First gear of a robot's traction drive, on a short shaft of its own. Positions run along the shaft from the motor coupling's inner face.

- 0 to 10 mm: steel coupling hub, bore 12 mm, with a 4 mm keyway.
- 12.7 to 19.7 mm: ball bearing 15 x 28 x 7, inner ring 19.5 mm across.
- 21 to 33 mm: the mating gear, 86 teeth, module 1.25, 20 degrees, hardened. Its axis is 65.625 mm away.
- 35 to 44 mm: ball bearing 15 x 32 x 9, inner ring 20.4 mm across. This one locates the shaft endwise, so the other must not be clamped by it.

Both inner rings are pressed on. Torque is 2.4 N m continuous and 4.8 N m at peak, in both directions, at up to 3,000 rpm. It runs in grease. Quantity: 300 a year.

At 65.625 mm and module 1.25 the pair has 105 teeth, so the pinion gets 19. Its root is about 20.6 mm across, larger than the shaft needs to be, so I cut teeth and shaft from one piece of 16MnCr5.

The peak tooth force is 4.8 / 0.0119 = 403 N, or roughly 85 MPa at the root. Wear decides the material rather than strength, so only the teeth are case-hardened. They are 13 mm wide, 1 more than the mating gear.

The shoulders beside the teeth are 18.5 and 19 mm. They are below the root, so the hob runs out freely, and below the inner rings' outsides. The first one stops at 20 mm, 0.3 from its bearing, so that only the far bearing locates the shaft.

Both 15.01 mm journals and the 11.98 mm coupling seat are ground in one holding. With teeth between them that means between centres, so each end has a centre hole of 60 degrees, 4.25 mm across at its mouth. A shaft with plain ends would have to be chucked on one seat and turned round to grind it. At the keyed end the hole leaves 1.4 mm under the key seat. The key seat runs out of the shaft's end.

The model, in build123d:

```python
"""Motor pinion. The shaft lies along z, and the brief's 0 mm is at z = 51."""

import math
from build123d import *

SIDES = (-1, 1)
FIRST_M = 1.25
MOTOR_TEETH = 19
BACKLASH = 0.06
CASE_OUT = 86
FIRST_FACE = (72, 84)
OLDHAM_Y = (24, 41, 51, 61)
WEB_Y1 = 71
CUT = Mode.SUBTRACT


def figure(*corners, mode=Mode.ADD):
    """A polygon in a sketch; a third number rounds that corner."""
    turn = sum(a[0] * b[1] - a[1] * b[0] for a, b in zip(corners, corners[1:] + corners[:1]))
    face = Face(Wire.make_polygon([c[:2] for c in (corners if turn > 0 else corners[::-1])]))
    for u, v, r in (c for c in corners if len(c) > 2):
        face = face.fillet_2d(r, [face.vertices().sort_by_distance((u, v, 0))[0]])
    add(face, mode=mode)


def steps(z, runs, inside=False, lead=0.5):
    """A turned outline (radius, z) from runs of (diameter, up to z), with a lead-in chamfer on each free corner."""
    way, points = -1 if inside else 1, []
    for k, (d, end) in enumerate(runs):
        free = [not 0 <= j < len(runs) or way * (d - runs[j][0]) >= 2 for j in (k - 1, k + 1)]
        points += [(d / 2 - way * lead, z), (d / 2, z + lead)] if free[0] and d else [(d / 2, z)]
        points += [(d / 2, end - lead), (d / 2 - way * lead, end)] if free[1] and d else [(d / 2, end)]
        z = end
    return points


def turned(z, outside, inside=None, lead=0.5):
    """A body of revolution about z that starts at z."""
    with BuildSketch(Plane.XZ) as half:
        figure(*steps(z, outside, lead=lead), *steps(z, inside or [(0, outside[-1][1])], True, lead)[::-1])
    revolve(half.sketch, Axis.Z)


def tip_d(module, teeth):
    return module * (teeth + 2)


def cut_teeth(module, teeth, z0, z1):
    """Involute gaps, 20 degrees, with a tooth on +x."""
    pitch, pressure = module * teeth / 2, math.radians(20)
    base, root = pitch * math.cos(pressure), pitch - 1.25 * module
    involute = lambda a: math.tan(a) - a
    half_gap = lambda r: math.pi / (2 * teeth) + BACKLASH / (2 * pitch) - involute(pressure) + involute(math.acos(min(base / r, 1)))
    start, end = root + 0.3 * module, pitch + 1.1 * module
    flank = [(r * math.cos(half_gap(r)), r * math.sin(half_gap(r))) for r in (start + (end - start) * k / 5 for k in range(6))]
    foot = max(flank[0][1] - 0.42 * module, 0.08 * module)
    with BuildLine() as gap:
        for hand in SIDES:
            Spline([(u, hand * v) for u, v in flank])
            TangentArc((root, hand * foot), (flank[0][0], hand * flank[0][1]), tangent=(0, hand))
        Line((root, -foot), (root, foot))
        Line(flank[-1], Vector(flank[-1][0], -flank[-1][1]).rotate(Axis.Z, 360 / teeth))
    toothed = Wire([edge.rotate(Axis.Z, (k + 0.5) * 360 / teeth) for k in range(teeth) for edge in gap.edges()])
    extrude(Pos(0, 0, z0) * Face(Wire.make_circle(end + 2), [toothed]), z1 - z0, dir=(0, 0, 1), mode=CUT, clean=False)


def key_seat(d, z, width, length, depth):
    """A DIN 6885 seat on the +x side of a shaft."""
    with BuildSketch(Plane.YZ.offset(d / 2 - depth)) as slot:
        with Locations((0, z)):
            SlotOverall(length, width, rotation=90)
    extrude(slot.sketch, depth + 1, mode=CUT)


def centre_hole(z, way):
    """A DIN 332 centre hole, A 2 x 4.25, from the end face at z; way is 1 or -1, into the shaft."""
    with BuildSketch(Plane.XZ) as half:
        figure((0, z), (2.125, z), (1, z + way * 1.95), (1, z + way * 3.7), (0, z + way * 4.3))
    revolve(half.sketch, Axis.Z, mode=CUT)


LAY_D = 15.01  # k6
MOTOR_PINION_FACE = (FIRST_FACE[0], FIRST_FACE[1] + 1)
PINION_STUB_D, PINION_JOURNAL, PINION_KEY = 11.98, (WEB_Y1 - 7, WEB_Y1), (OLDHAM_Y[2] + 4, 4, 15, 2.5)  # the key's seat (middle, width, length, depth) runs out of the stub's end

outside = [(PINION_STUB_D, PINION_JOURNAL[0]), (LAY_D, PINION_JOURNAL[1]), (18.5, MOTOR_PINION_FACE[0]), (tip_d(FIRST_M, MOTOR_TEETH), MOTOR_PINION_FACE[1]), (19, CASE_OUT), (LAY_D, CASE_OUT + 9)]
with BuildPart() as pinion:
    turned(OLDHAM_Y[2], outside, lead=0.3)
    centre_hole(OLDHAM_Y[2], 1)  # journals and coupling seat are ground between these two
    centre_hole(CASE_OUT + 9, -1)
    cut_teeth(FIRST_M, MOTOR_TEETH, *MOTOR_PINION_FACE)
    key_seat(12, *PINION_KEY)

result = pinion.part
```
